The blade arm of a hand-lever sheet metal shear turns on this part, which also pulls the arm sideways against its bracket. Measured from the outer face of a taper roller bearing (40 × 68 × 19 mm), it passes a 40 mm bush at 22.5 to 52.5 mm, a thrust ring at 52.5 to 56.5 mm, the arm's hub with its 12 mm key at 56.5 to 125.6 mm, a disc spring that gives 10.4 kN when squeezed to 3.6 mm, a 6 mm washer and two M30 × 1.5 nuts, each 15 mm high. The ring needs grease from a nipple at the bearing end, where the bracket's flank lies 0.5 mm behind the datum and a clamp beam 9.5 mm in front; the handle can load the hub with 7.8 kN across the axis at 90.5 mm, and 200 shafts are made a year.

One shaft has to locate, pull and grease, in very little room at its head. It is turned and ground from 42CrMo4.

- The head, 78 × 8 mm, pulls on the bearing and covers it. It leaves a 0.5 mm slit that grease can seal, and clears the beam by 1.5 mm.
- The nipple sits in a recess 13 mm deep, since it would otherwise strike the beam. A bore and a 4 mm cross hole lead to the inside of the ring.
- The journal is 40.01 mm for a tight bearing, then 39.96 mm to run in the bush and slide into the hub.
- The shoulder at 129.2 mm stops the washer with the spring at 3.6 mm, so the nuts can be tightened hard without changing its force.
- The keyway makes shaft, spring and nuts turn with the arm.
- Even without help from the ring, bending in the bush is 7.8 kN × 53 mm / 6280 mm³ = 66 MPa.

CAD program (CadQuery, mm):

```python
"""Pivot shaft. Origin: under its head. Keyway and grease outlet face +x."""

import math
import cadquery as cq

PITCH = {5: 0.8, 6: 1, 8: 1.25, 10: 1.5, 12: 1.75, 16: 2, 20: 2.5}  # ISO 261 coarse
RELIEF = {8: (6, 2.5), 10: (7.7, 3), 12: (9.4, 3.5), 16: (13, 4), 30: (27.7, 4)}  # DIN 76 thread reliefs: diameter, width
CENTRE_DEPTH = 5  # of a centre hole of 60 degrees
RUN = 0.04
CUT_X = 825  # the lower blade's edge
BLADE_GAP = 0.06
PIVOT_D = 40
BEARING_T = 19
CUP_SINK = 18.5
BRACKET_X = 770
BRACKET_T = 52
THRUST_T = 4
SHIELD_D = 78  # the shaft's head covers the roller bearing, and grease seals the slit under it
ARM_X = CUT_X + BLADE_GAP
THRUST_X = BRACKET_X + BRACKET_T
SHAFT_X = BRACKET_X + CUP_SINK - BEARING_T  # under the pivot shaft's head
DISC_H = 3.6
PIVOT_WASHER_T = 6
PIVOT_NUT = 30
PIVOT_NUT_H = 15
PIVOT_KEY = (12, 8, 36)
PIVOT_KEY_SHAFT = 5
PIVOT_KEY_X, SHAFT_HEAD_T, NIPPLE_SEAT, NIPPLE_ROOM = 860, 8, 5, 18
GREASE_WAY = 4
HUB_T = 70
JOURNAL_D, HUB_SEAT_D, JOURNAL_L = PIVOT_D + 0.01, PIVOT_D - RUN, ARM_X + HUB_T + DISC_H - SHAFT_X  # k6 in the roller bearing, f7 in the bush and the arm
SHAFT_THREAD_L, SHAFT_ROOT_R = PIVOT_WASHER_T + 2 * PIVOT_NUT_H + 4, 0.8
SHAFT_L = JOURNAL_L + SHAFT_THREAD_L


def tap_drill(m):
    return round(m - PITCH[m], 1)


head_r = SHIELD_D / 2
journal_r = JOURNAL_D / 2
hub_seat_r = HUB_SEAT_D / 2
thread_r = PIVOT_NUT / 2
relief_d, relief_width = RELIEF[PIVOT_NUT]

outlet = THRUST_X + THRUST_T / 2 - SHAFT_X  # inside the thrust ring

# The turned shaft, with its thread relief and centre hole
shaft = (
    cq.Workplane("XZ")
    .moveTo(0, -SHAFT_HEAD_T)
    .lineTo(head_r - 1, -SHAFT_HEAD_T)
    .lineTo(head_r, 1 - SHAFT_HEAD_T)
    .lineTo(head_r, 0)
    .lineTo(journal_r + SHAFT_ROOT_R, 0)
    .tangentArcPoint((-SHAFT_ROOT_R, SHAFT_ROOT_R), relative=True)
    .lineTo(journal_r, BEARING_T)
    .lineTo(hub_seat_r, BEARING_T)
    .lineTo(hub_seat_r, JOURNAL_L - 1)
    .lineTo(hub_seat_r - 1, JOURNAL_L)
    .lineTo(relief_d / 2, JOURNAL_L)
    .lineTo(relief_d / 2, JOURNAL_L + relief_width)
    .lineTo(thread_r, JOURNAL_L + relief_width)
    .lineTo(thread_r, SHAFT_L - 1.5)
    .lineTo(thread_r - 1.5, SHAFT_L)
    .lineTo(CENTRE_DEPTH * math.tan(math.radians(30)), SHAFT_L)
    .lineTo(0, SHAFT_L - CENTRE_DEPTH)
    .close()
    .revolve(360, (0, 0), (0, 1))
)

# A closed keyway on the +x side
keyseat = (
    cq.Workplane(
        cq.Plane(
            origin=(PIVOT_D / 2 - PIVOT_KEY_SHAFT, 0, PIVOT_KEY_X - SHAFT_X),
            xDir=(0, 0, 1),
            normal=(1, 0, 0),
        )
    )
    .slot2D(PIVOT_KEY[2], PIVOT_KEY[0])
    .extrude(PIVOT_KEY[1])
)

grease_outlet = cq.Workplane("YZ", origin=(0, 0, outlet)).circle(GREASE_WAY / 2).extrude(PIVOT_D)

# The grease bore ends in the point of a 118 degree drill; the nipple lies sunk in the head
drill = tap_drill(6)
bore_end = outlet + GREASE_WAY
grease_bore = (
    cq.Workplane("XZ")
    .polyline(
        [
            (0, -SHAFT_HEAD_T),
            (NIPPLE_ROOM / 2, -SHAFT_HEAD_T),
            (NIPPLE_ROOM / 2, NIPPLE_SEAT),
            (6 / 2, NIPPLE_SEAT),
            (6 / 2, NIPPLE_SEAT + 9),
            (drill / 2, NIPPLE_SEAT + 9),
            (drill / 2, bore_end),
            (0, bore_end + 0.3 * drill),
        ]
    )
    .close()
    .revolve(360, (0, 0), (0, 1))
)

result = shaft.cut(keyseat).cut(grease_outlet).cut(grease_bore)
```
